The hinge plate of a cabinet door is screwed to a folded sill of 1.2 mm stainless sheet, which is too thin to hold threads. This part sits hidden behind the sheet and takes the screws.

Datum is the doorway's corner at the hinge side, on the cabinet's face; x runs along the sill, y into the doorway.

- Three M5 screws at (40.5, 14.5), (40.5, 27) and (21, 27). The sheet has 8 mm holes there.
- The sill's end wall reaches to x = 1.2. A door frame stands at y = 35.
- The part is positioned after the cabinet is welded, and must be able to shift 1.5 mm either way in x. It is then fixed through two 6 mm holes in the sheet at (13, 16) and (27, 16).
- The hinge pivot, at (15, 8), puts up to 900 N sideways on the joint.
- Four per cabinet, 2,400 a year.

Three M5 threads need depth: the sill's own 1.2 mm would give one and a half turns. A 5 mm plate gives six, so I cut the backing from 5 mm 304, which also welds cleanly to the sill.

It is 80 x 25.5 mm with R3 corners. Its end lies at x = 3.2, 2 mm from the sill's end wall, so it can shift the required 1.5 and still not touch. In depth it runs from y = 9 to 34.5 and stops just short of the door frame. Both fixing holes in the sheet open onto solid plate, away from the threads, so plug welds can be made there once the plate is set.

The outline is laser cut. The three holes are drilled and tapped on the bench, before the plate disappears into the cabinet. The 900 N is shared by three screws, 300 N each before the twist from the offset pivot. The twist is the larger part: the pivot lies 24 mm from the middle of the three screws, which makes up to 21.7 Nm and brings the screw at (21, 27) to about 1,050 N. Over the 14.2 mm² of an M5 that is 74 MPa in shear, and an A2-70 screw yields near 260.

The model, in build123d:

```python
"""Hinge backing."""

from build123d import *

WIDTH = 610
T = 1.2  # cabinet sheet, bent at an inside radius of one thickness
POST = 40
RECESS = 35
DOORWAY_W = WIDTH - 2 * POST
PLATE_R = 3
PIVOT_X = -250
PIVOT_DEPTH = 8
HINGE_THREAD = 5
BACKING_T, BACKING_L, BACKING_INSET, BACKING_FLOAT, PAD_DEPTH = 5, 80, 9, 2, RECESS - 0.5
HINGE_SCREWS = [(-224.5, 14.5), (-224.5, 27), (-244, 27)]  # x from the doorway's middle and depth from the cabinet's face, clear of the open leaf
HINGE_HOLES = [(x - PIVOT_X, deep - PIVOT_DEPTH) for x, deep in HINGE_SCREWS]


def hinge_pad(left, right, near, hole):
    """Plate on a sill or head about the pivot; y runs into the doorway."""
    with BuildSketch() as pad:
        with Locations((left - PIVOT_X, near - PIVOT_DEPTH)):
            RectangleRounded(right - left, PAD_DEPTH - near, PLATE_R, align=Align.MIN)
        with Locations(*HINGE_HOLES):
            Circle(hole / 2, mode=Mode.SUBTRACT)
    return pad.sketch


left = T + BACKING_FLOAT - DOORWAY_W / 2
with BuildPart() as plate:
    extrude(hinge_pad(left, left + BACKING_L, BACKING_INSET, HINGE_THREAD), BACKING_T)

result = plate.part
```
